A hollow arm link, 126 mm wide, with large open windows in both side walls, needs a cover over the cavity in its top so that cables inside stay clean and out of reach. Along the link from its shoulder axis: the cavity starts at 57 mm, M3 threads stand at 137 and 264 mm, 59.5 mm to either side, and the next cover starts at 318.3 mm. A fixed boom passes 5 mm above the link's top near the shoulder, and a brake ring of 109 mm diameter surrounds the axis. An 84 mm round drive stands up through the link at 350 mm; two 5 mm cables side by side come out at 280 mm. At either end of the swing a rubber stop pad, which reaches from 25 to 85 mm and 4 mm above the link's top, presses on the link's side with up to 3.6 MPa. The cover carries no other load, is wiped often, and two are needed yearly.

A flat plate covers the cavity's top, so I laser-cut it from 2 mm 5052 sheet, tumble the edges and powder coat it. At 2 mm it stays 3 mm below the boom as the link swings underneath.

It begins 56 mm from the shoulder axis, 1.5 mm outside the brake ring and just over the cavity's edge, and ends at 317.7 mm, leaving a 0.6 mm joint to the next cover. The sides are flush with the link, so the stop pad also meets 29 mm of the lid's edge: 3.6 MPa x 29 mm x 2 mm = 209 N. This acts 130 mm from the middle of the four screws, and the most loaded one has to hold 122 N by friction. Tightened to 1 Nm, an M3 screw clamps with about 1.6 kN and holds 240 N at a friction of 0.15, so the lid stays put. If the powder coat under the heads creeps and that grip fades, the lid shifts by the holes' 0.2 mm of play until the screws' shanks stop it. At worst one hole then takes 209 N x 193.5 / 127 = 318 N on 3 mm x 2 mm, or 53 MPa, which the sheet bears easily.

An arc of 86 mm diameter in the far end clears the drive by 1 mm all round. A 24 mm wide slot opens into that arc, so the lid can be lifted off or put back without unplugging the two cables. Four 3.4 mm holes match the M3 threads.

The lid guards the cables from above only, so it doesn't yet keep them clean and out of reach. Dust, drips and fingers can still reach them through the slot, the link's side windows and the open 25 mm cable port in its floor; they carry 48 V at most, in their own sheaths. Three things must change: 0.5 mm clear polycarbonate glued inside both side walls, over the windows; a rubber flap glued under the lid's slot, slit from the drive's side so that the lid still lifts off; and a grommet with a slit membrane in the port.

The model, in FreeCAD:

```python
"""Link lid."""

import FreeCAD as App
import Part
from FreeCAD import Vector

LINK_LENGTH = 350
BOX_WALL = 7
LID = 2
LINK_HALF = 63
LINK_STEP = (318, 36)
LINK_POCKET = (57, 276)
LINK_LID_SCREWS = [(x, side * (LINK_HALF - BOX_WALL / 2)) for side in (-1, 1) for x in (137, 264)]
LID_PORT = (280, 0)
MODULE_D = 84
METRIC = {2: (.4, 2.4, 4.4), 2.5: (.45, 2.9, 5), 3: (.5, 3.4, 6), 4: (.7, 4.5, 8), 5: (.8, 5.5, 10), 6: (1, 6.6, 11), 8: (1.25, 9, 15), 10: (1.5, 11, 18), 12: (1.75, 13.5, 20)}


def box(x0, x1, y0, y1, radius):
    shape = Part.makeBox(x1 - x0, y1 - y0, LID, Vector(x0, y0, 0))
    return shape.makeFillet(radius, [e for e in shape.Edges if e.BoundBox.ZLength > LID / 2])


def disc(d, x=0, y=0):
    return Part.makeCylinder(d / 2, LID, Vector(x, y, 0))


part = box(LINK_POCKET[0] - 1, LINK_STEP[0] - .3, -LINK_HALF, LINK_HALF, 2)
part = part.cut(disc(MODULE_D + 2, LINK_LENGTH))
part = part.cut(box(LID_PORT[0] - 12, LINK_LENGTH, -12, 12, 11))
for x, y in LINK_LID_SCREWS:
    part = part.cut(disc(METRIC[3][1], x, y))

result = part
Part.show(result)
```
